Under a drone's strapped-on battery, an opening in the deck gives access to the electronics, and it needs a lid that also carries the pack and stops it sliding fore and aft. The recess is 70.4 x 127.4 mm with 5.2 mm corners, from y = −73.2 to 54.2 off the craft's centre, with stops for the lid's underside 2 mm below the deck's top, a foam seal 3 mm wide round the edge, which the lid squeezes from 1.5 to 1 mm, a clear opening of 62 x 119 mm, and holes for 2.2 mm screws at x = ±29, y = −67, −14 and 48. The 0.9 kg pack spans y = −62 to 35 with lower edges rounded to 6 mm, lies on two pads 68 x 22 x 1.5 mm at y = −47.5 and 0, and loads the lid with 88 N down on landing and 21 N lengthwise in a knock; 20,000 lids a year.

Straps and pads need a flat top, so the lid is a plate 2 mm thick, flush with the deck, with countersunk screw holes. It is moulded in PA6-GF30.

Across the 62 mm opening, 88 N gives 88 × 62 / 8 = 680 N·mm. The bare plate under both pads, 44 mm of it, would see about 23 MPa. Two lengthwise and four cross ribs, 1.6 mm thick and 2.5 mm deep, keep the lid from sagging off its seal. The two cross ribs under the pads make that strip 2.4 times as stiff, but their tips see more than the bare plate would: 680 × 3.3 / 71 = 32 MPa, about a third of what moist PA6-GF30 bears.

The stops are moulded on. The pack's flat end begins 1.5 + 6 = 7.5 mm above the lid, so lower stops would meet only its rounded edge. Mine are 9 mm high and 44 mm wide, with 0.3 mm of play at their tips. Three gussets behind each carry the 21 N into the plate.

The outline leaves 0.2 mm a side in the recess.

CAD program (CadQuery, mm):

```python
"""Hatch. Lies flush in the deck under the pack, which it holds between two stops, and opens on the boards. x and y count from the craft's centre, z from 17 mm below the deck's top."""

from math import radians, tan
import cadquery as cq

WALL = 2
THIN_WALL = 1.6
DRAFT = 1
CORNER, ROOT = WALL / 2, WALL / 4  # radii of the inside corners between walls, and at the roots of ribs and bosses
SMALL_CLEAR = 2.5
COUNTERSINK = 4.2
DECK_LOW = 11.5
DECK_TOP = 17
HATCH_HALF = 35
HATCH_FRONT = -73
HATCH_REAR = 54
HATCH_CORNER = 5
HATCH_SCREWS = [(x, y) for x in (-29, 29) for y in (-67, -14, 48)]
HATCH_RIB_HALF, HATCH_RIBS = 25, (-47.5, -14, 8, 35)
STOP_HALF, STOP_HEIGHT, STOP_PLAY, STOP_GUSSETS = 22, 9, 0.3, (-19, 0, 19)  # the pack's end stops
PACK_FRONT = -62
PACK_REAR = 35

HATCH_LENGTH = HATCH_REAR - HATCH_FRONT
HATCH_MIDDLE = (HATCH_FRONT + HATCH_REAR) / 2


def slope(angle):
    return tan(radians(angle))


def drafted(x, y, width, length, root, tip, draft=DRAFT):
    """A prism with the given width and length at height root, narrowing toward tip."""
    more = abs(tip - root) * slope(draft)
    return (
        cq.Workplane("XY", origin=(x, y, root))
        .rect(width, length)
        .workplane(offset=tip - root)
        .rect(width - 2 * more, length - 2 * more)
        .loft(ruled=True)
    )


def plate_outline(inset):
    return (
        cq.Sketch()
        .rect(2 * (HATCH_HALF - inset), HATCH_LENGTH - 2 * inset)
        .vertices()
        .fillet(HATCH_CORNER - inset)
    )


# plate
hatch = (
    cq.Workplane("XY", origin=(0, HATCH_MIDDLE, DECK_TOP))
    .placeSketch(plate_outline(0), plate_outline(WALL * slope(DRAFT)).moved(cq.Location((0, 0, -WALL))))
    .loft(ruled=True)
)

# ribs
for x in (-HATCH_RIB_HALF, HATCH_RIB_HALF):
    hatch = hatch.union(drafted(x, HATCH_MIDDLE, THIN_WALL, HATCH_LENGTH - 18, DECK_TOP - 1, DECK_LOW + 1))
for y in HATCH_RIBS:
    hatch = hatch.union(drafted(0, y, 2 * HATCH_RIB_HALF, THIN_WALL, DECK_TOP - 1, DECK_LOW + 1))

# upright corners between the ribs, then the ribs' roots
hatch = hatch.edges(
    cq.selectors.BoxSelector((-HATCH_RIB_HALF, -60, DECK_LOW + 1.5), (HATCH_RIB_HALF, 40, DECK_TOP - WALL - 0.5))
).fillet(CORNER)
hatch = hatch.edges(
    cq.selectors.BoxSelector((-30, -70, DECK_TOP - WALL - 0.1), (30, 50, DECK_TOP - WALL + 0.1))
).fillet(ROOT)

# end stops with their gussets
for end, way in ((PACK_FRONT, -1), (PACK_REAR, 1)):
    face = end + way * (STOP_PLAY - STOP_HEIGHT * slope(DRAFT))
    hatch = hatch.union(
        drafted(0, face + way * WALL / 2, 2 * STOP_HALF, WALL, DECK_TOP, DECK_TOP + STOP_HEIGHT)
    )
    for x in STOP_GUSSETS:
        gusset = (
            cq.Workplane("XY", origin=(x, face, DECK_TOP))
            .moveTo(0, way * 4.5)
            .rect(1.5, 7)
            .workplane(offset=STOP_HEIGHT - 1)
            .moveTo(0, way * 1.25)
            .rect(1.2, 0.5)
            .loft(ruled=True)
        )
        hatch = hatch.union(gusset)

# roots of stops and gussets, and the corners between them
hatch = hatch.edges(
    cq.selectors.BoxSelector((-30, -72, DECK_TOP - 0.1), (30, 50, DECK_TOP + 0.1))
    + cq.selectors.BoxSelector((-20, PACK_FRONT - 2.5, DECK_TOP + 1), (20, PACK_FRONT - 1.5, DECK_TOP + 8))
    + cq.selectors.BoxSelector((-20, PACK_REAR + 1.5, DECK_TOP + 1), (20, PACK_REAR + 2.5, DECK_TOP + 8))
).fillet(THIN_WALL / 2)

# screw holes
hatch = (
    hatch.copyWorkplane(cq.Workplane("XY", origin=(0, 0, DECK_TOP)))
    .pushPoints(HATCH_SCREWS)
    .cskHole(SMALL_CLEAR, COUNTERSINK, 90, depth=WALL)
)

result = hatch
```
